- Carries current past a coil spring in a surge arrester, since the coils would act as an inductance.
- Spring: 52 outside, 41 inside, ends ground flat, 50 long as fitted, give or take 6. It presses with 530 to 890 N.
- Below the spring: a steel seat with a round nose, 37 across. Above: an aluminium plate with a 39 mm spigot.
- Contact must be made at both faces, under the spring's own force.
- Current: surges of 10 kA, and 10 kA rms for 0.2 s in a fault.
- All of it inside a 114 mm bore; it must not hold the spring back. The porcelain strays 3% as fired, so the shortest spring sits in the narrowest bore, 110.6 mm.
- 2,000 a year.

The spring itself can do the clamping: an eye lies under each of its ends, and a soft loop joins the two. Each eye is 56 across, so the ground coil presses it all round. Its 40 mm hole passes both nose and spigot.

For 10 kA over 0.2 s, copper needs about 20 mm² to stay near 500 °C. The loop is 30 × 0.8, which is 24. The eye is narrower at its sides, but current enters all round it, so those sides carry only part.

At 0.8 thick, soft copper follows the spring without adding force. The loop is a half circle as high as the spring, standing 52.8 out from the axis; at the nominal spring height its edges clear the bore by 2 mm. In the smallest housing they don't: with the spring at 44 the loop bulges about 2 mm further, to some 56.5 or 57.5 at its edges, and the bore's radius is only 55.3. There the loop rests on the porcelain and gives way. Bending 30 × 0.8 of soft copper takes about 0.5 Nm, so over the loop's 25 mm radius it pushes on the wall with some tens of newtons and rubs with fewer, while the spring presses with 890. It is laser-cut flat from strip, rolled to shape and tinned, which protects the contact faces.

CAD program (OpenSCAD, mm):

```openscad
// Shunt strap. An eye under each end of the spring, and a soft loop between them.

$fn = 192;

SPRING_L = 50;
STRAP_T = 0.8;
STRAP_W = 30;
STRAP_EYE_D = 56;
STRAP_HOLE = 40;
STRAP_REACH = 27;

lap = 1;    // the loop's legs run this far into the eyes
eps = 0.01;

module eye() {
    linear_extrude(STRAP_T)
        difference() {
            union() {
                circle(d = STRAP_EYE_D);
                translate([0, -STRAP_W / 2]) square([STRAP_REACH, STRAP_W]);
            }
            circle(d = STRAP_HOLE);
        }
}

// Half disc on +x, with a straight tail on -x
module bend(r, tail) {
    hull() {
        intersection() {
            circle(r);
            translate([0, -r]) square([r, 2 * r]);
        }
        translate([-tail, -r]) square([tail, 2 * r]);
    }
}

module loop() {
    translate([STRAP_REACH, 0, STRAP_T + SPRING_L / 2])
        rotate([90, 0, 0])
            linear_extrude(STRAP_W, center = true)
                difference() {
                    bend(SPRING_L / 2 + STRAP_T, lap);
                    bend(SPRING_L / 2, lap + eps);
                }
}

union() {
    for (z = [0, STRAP_T + SPRING_L])
        translate([0, 0, z]) eye();
    loop();
}
```
